A lab instrument's flat metal front needs a skin that keeps splashed buffer out of its keys and window, and that gloved fingers can press through. From the panel's centre, four 6.8 mm buttons stand 0.5 mm proud of the metal at y −38, 26.5 apart round x 8, and travel 0.3 mm; a flush 105 × 29 pane at (8, 28) must show a 99 × 24 display; eight sockets with 14.5 mm heads pass through 12.2 mm holes at x −116 and −97, y −38 to 28 in steps of 22; and a switch with a 25 × 32 bezel fills a 22.2 × 30.2 opening at (113, −31.5). The case frames a visible area of 282 × 122 on a panel of 293 × 129.6, the skin is wiped with 70% ethanol, and 2,000 are needed a year.

One unbroken skin over the keys is the seal, so the keys are embossed rather than cut. Polyester film stands flexing and ethanol; I take it 0.254 mm thick with adhesive on the back.

Each key has a flat top of 20 × 13 mm, big enough for a gloved finger, raised 0.7 mm on 45 degree sides. That leaves 0.2 mm over the button, so the film does not hold the switch down. The adhesive must be left off under each key, over the whole 21.4 × 14.4 mm foot of the embossing, or a press could stick the film to the button and the metal round it. The shallow slope and rounded corners suit hot forming over a plate.

The openings are routed afterwards. The display opening is 99 × 24, so the film laps the pane by 3 mm at the ends and 2.5 above and below, and its adhesive seals the joint. The switch opening is 23.2 × 31.2, just inside the bezel. Round 12.2 mm holes vanish under the socket heads. At 286 × 124 mm overall, the film's edges hide behind the case's rim.

CAD program (build123d, mm):

```python
"""Overlay."""

from build123d import *

OVERLAY, OVERLAY_R, FILM = (286, 124), 1, 0.254  # 10 mil film
LCD_AT, LCD_VIEW = (8, 28), (99, 24)
KEY, KEY_R, KEY_PITCH, KEY_Z = (20, 13), 2, 26.5, -38
KEY_RISE = 0.7
SOCKET_AT, SOCKET_PAIR, SOCKET_ROW, SOCKET_HOLE = (-106.5, -5), 19.05, 22, 12.2  # 4 mm safety sockets
ROCKER_AT = (113, -31.5)
ROCKER_CUT = (22.2, 30.2)
OVERLAY_CUTS = ((LCD_AT, LCD_VIEW), (ROCKER_AT, (ROCKER_CUT[0] + 1, ROCKER_CUT[1] + 1)))


def grid(at, *pattern):
    return [(at[0] + p.position.X, at[1] + p.position.Y) for p in GridLocations(*pattern).local_locations]


KEYS = grid((LCD_AT[0], KEY_Z), KEY_PITCH, 0, 4, 1)
SOCKETS = grid(SOCKET_AT, SOCKET_PAIR, SOCKET_ROW, 2, 4)


def key_pillows(z):
    """The embossing of the four keys, rising from this height."""
    with BuildPart() as pillows:
        with BuildSketch(Plane.XY.offset(z)):
            with Locations(KEYS):
                RectangleRounded(KEY[0] + 2 * KEY_RISE, KEY[1] + 2 * KEY_RISE, KEY_R + KEY_RISE)
        extrude(amount=KEY_RISE, taper=45)
    return pillows.part


with BuildPart() as overlay:
    with BuildSketch():
        Rectangle(*OVERLAY)
        for at, size in OVERLAY_CUTS:
            with Locations(at):
                RectangleRounded(*size, OVERLAY_R, mode=Mode.SUBTRACT)
        with Locations(SOCKETS):
            Circle(SOCKET_HOLE / 2, mode=Mode.SUBTRACT)
    extrude(amount=FILM)
    add(key_pillows(FILM))
    add(key_pillows(0), mode=Mode.SUBTRACT)

result = overlay.part
```
